A cryopump's relief valve needs an outer end that holds its spring, guides its poppet and lets the gas out to the room. Measure from the outer face of the valve body, inward.
- Body: stainless steel, 44 mm across, with an M32 × 1 internal thread 8 mm deep. The gas port feeding it is 13 mm.
- Spring: 7.8 mm outside, 6.6 mm inside, and it must bear at 6 mm depth.
- Poppet: a 6 mm shoulder lies at 9.5 mm depth when pushed home and must be stopped after 3.5 mm of travel. Its 3.92 mm stem passes out along the axis and must slide freely without tilting.
- The outlet must not throttle the port.
- Load: 6 N of spring at full lift, and at most 20 kPa × 755 mm² = 15 N of gas.
- It is on the air side of the seal, and is removed to wipe the valve's O-ring.
- 300 a year.

The lid is spring seat, stop, guide and outlet at once. It carries only about 21 N and lies outside the vacuum, so 6061-T6 aluminium is ample. It is also less prone to gall in the stainless thread than a stainless lid, which matters because it is taken off for cleaning.

A 44 mm flange, 3 mm thick, stops on the body's face. That fixes the depth of the 6 mm threaded spigot, whose flat end bears the spring and stops the poppet. A 2 mm relief behind the thread lets the flange seat fully.

The 4 mm guide hole runs through flange and spigot, 9 mm in all, which keeps the stem straight. It is reamed in the same chucking as the thread, so the two share an axis.

Six 6 mm vents give 170 mm², against 133 mm² in the port. They lie on a 20 mm circle, 3 mm clear of the spring, and also take a pin spanner.

The model, in build123d:

```python
"""Relief lid. z = 0 is the valve body's outer face and +z points outward, so the brief's depths are negative here."""

from math import cos, radians, sin
from build123d import *

RELIEF_D = 44
RELIEF_THREAD = 32
STEM_D = 4
LID_T, LID_SPIGOT, VENT_D = 3, 6, 6


def polar(r, *angles):
    return [(r * cos(radians(a)), r * sin(radians(a))) for a in angles]


def circle_of(r, n, start=0):
    return polar(r, *[start + i * 360 / n for i in range(n)])


VENTS = circle_of(10, 6)


def rod(d, z0, z1, mode=Mode.ADD):
    with Locations((0, 0, (z0 + z1) / 2)):
        Cylinder(d / 2, abs(z1 - z0), mode=mode)


def bore(d, z0, z1):
    rod(d, z0, z1, Mode.SUBTRACT)


def holes(places, d, z0, z1, plane=Plane.XY):
    with Locations(plane), Locations(*places):
        bore(d, z0, z1)


def groove(inner, outer, z, width):
    with BuildSketch(Plane.XY.offset(z)) as band:
        Circle(outer / 2)
        Circle(inner / 2, mode=Mode.SUBTRACT)
    extrude(band.sketch, width, mode=Mode.SUBTRACT)


def rims(piece, *places):
    """The round edges at (diameter, z)."""
    return [e for e in piece.edges().filter_by(GeomType.CIRCLE) for d, z in places if abs(2 * e.radius - d) < 0.25 and (e.arc_center - Vector(0, 0, z)).length < 0.01]


with BuildPart() as lid:
    rod(RELIEF_D, 0, LID_T)
    rod(RELIEF_THREAD, -LID_SPIGOT, 0)
    chamfer(rims(lid, (RELIEF_D, LID_T), (RELIEF_THREAD, -LID_SPIGOT)), 0.6)
    groove(RELIEF_THREAD - 1.6, RELIEF_THREAD + 1, -2, 2)
    holes(VENTS, VENT_D, -LID_SPIGOT, LID_T)
    bore(STEM_D, -LID_SPIGOT, LID_T)

result = lid.part
```
